- End wheel for a robot's toothed track belt. One pattern should serve both the driven and the idle end.
- Belt: T10, 90 mm wide, 168 teeth, on two equal wheels 610 apart. A rib inside it, 6 wide and 4 high, runs along the middle.
- Datum: the wheel's inboard edge.
- Hub: its flange, 82 across, meets the wheel 43 outboard of the datum. A 50 mm spigot goes through. Four M5 screws and, on driven wheels, two 6 mm dowels stand on a 70 mm circle; the dowels reach 10 into the wheel.
- A bearing housing, 52 across, reaches 34 into the wheel from inboard.
- Torque 38 N m at most; belt load 520 N.
- Water and grit, 0 to 45 °C; 1,200 a year.

The tooth count follows from the belt: 168 - 2 × 61 = 46, which makes the wheel 144.6 across. I turn it from acetal, which doesn't rust and runs without grease, and hob the teeth.

A web 17 thick sits 43 from the inboard edge. The hollow behind it takes the bearing housing, so the bearings come close under the belt. The outboard side is dished 30 deep to save weight. Both hollows widen toward the edge, for an easy cut.

A groove 7 wide and 5 deep round the middle guides the belt's rib.

The web has four 7.3 holes for threaded steel inserts, since M5 threads in plastic would wear. Two 6.1 holes take the dowels. If these carry all the torque, each presses with 38 / 0.07 = 543 N on 60 mm², or 9 MPa. All six holes stop inside the web.

The model, in CadQuery:

```python
"""Track wheel. Dished T10 pulley with a groove for the belt's rib, the same for drive and idler."""

import math
import cadquery as cq

EDGE = 0.5  # chamfer of turned edges and mouths
INSERT_HOLE = 7.3
DOWEL = (6, 16)
BELT_PITCH = 10
WHEEL_TEETH = 46
CORD_OFFSET = 0.93
RIB_GROOVE = (7, 5)
PITCH_R = WHEEL_TEETH * BELT_PITCH / (2 * math.pi)
WHEEL_R = PITCH_R - CORD_OFFSET
TRACK_W = 90
GROOVE_ROOT_R, GROOVE_ROOT_W, GROOVE_MOUTH_W = 69.6, 4.2, 5.9
DISH_RIM_R, DISH_FLOOR_R, DISH_DEEP = 65, 54, 30
BACK_FLOOR_R, WEB_T = 57, 17
WEB_Z = TRACK_W - DISH_DEEP - WEB_T
HUB_D = 50
HUB_PCD = 70
HUB_HOLE_DEEP = 12


def tan(angle):
    return math.tan(math.radians(angle))


HUB_SCREWS = cq.Workplane("XY").polarArray(HUB_PCD / 2, 45, 360, 4)
HUB_DOWELS = cq.Workplane("XY").polarArray(HUB_PCD / 2, 90, 360, 2)


def outline(*corners):
    """The points of a profile through corners (x, y) or (x, y, size); a size chamfers that corner."""
    points, ends = [cq.Vector(*corner[:2]) for corner in corners], []
    for k, (corner, at) in enumerate(zip(corners, points)):
        if len(corner) > 2:
            back, on = (points[k - 1] - at).normalized(), (points[(k + 1) % len(points)] - at).normalized()
            ends += [at + back * corner[2], at + on * corner[2]]
        else:
            ends.append(at)
    return [(p.x, p.y) for p in ends]


def turned(*profile):
    """Revolves corners (r, z) or (r, z, chamfer) about z."""
    return cq.Workplane("XZ").polyline(outline(*profile)).close().revolve(360, (0, 0), (0, 1))


def drilled(places, d, depth):
    """Blind holes up from the web's back that end in the drill's point."""
    drill = turned((0, WEB_Z), (d / 2, WEB_Z), (d / 2, WEB_Z + depth), (0, WEB_Z + depth + d / 2 / tan(59)))
    return places.eachpoint(drill.val())


WHEEL_HOLES = {INSERT_HOLE: HUB_SCREWS, DOWEL[0] + 0.1: HUB_DOWELS}
RIB_FROM = (TRACK_W - RIB_GROOVE[0]) / 2

bore, floor = HUB_D / 2 + 0.05, TRACK_W - DISH_DEEP
wheel = turned((bore, WEB_Z, EDGE), (BACK_FLOOR_R, WEB_Z, 2), (DISH_RIM_R, 0), (WHEEL_R, 0, EDGE), (WHEEL_R, TRACK_W, EDGE),
               (DISH_RIM_R, TRACK_W), (DISH_FLOOR_R, floor, 4), (bore, floor))

flare = (GROOVE_MOUTH_W - GROOVE_ROOT_W) / 2 / (WHEEL_R - GROOVE_ROOT_R)
groove = (
    cq.Workplane("XY")
    .polyline([(GROOVE_ROOT_R, -GROOVE_ROOT_W / 2), (WHEEL_R + 1, -GROOVE_MOUTH_W / 2 - flare),
               (WHEEL_R + 1, GROOVE_MOUTH_W / 2 + flare), (GROOVE_ROOT_R, GROOVE_ROOT_W / 2)])
    .close()
    .extrude(TRACK_W)
)
wheel = wheel.cut(cq.Workplane("XY").polarArray(0, 0, 360, WHEEL_TEETH).eachpoint(groove.val()))

rib = cq.Workplane("XY").workplane(offset=RIB_FROM).circle(WHEEL_R + 1).circle(WHEEL_R - RIB_GROOVE[1]).extrude(RIB_GROOVE[0])
wheel = wheel.cut(rib)

for d, places in WHEEL_HOLES.items():
    wheel = wheel.cut(drilled(places, d, HUB_HOLE_DEEP))

result = wheel
```
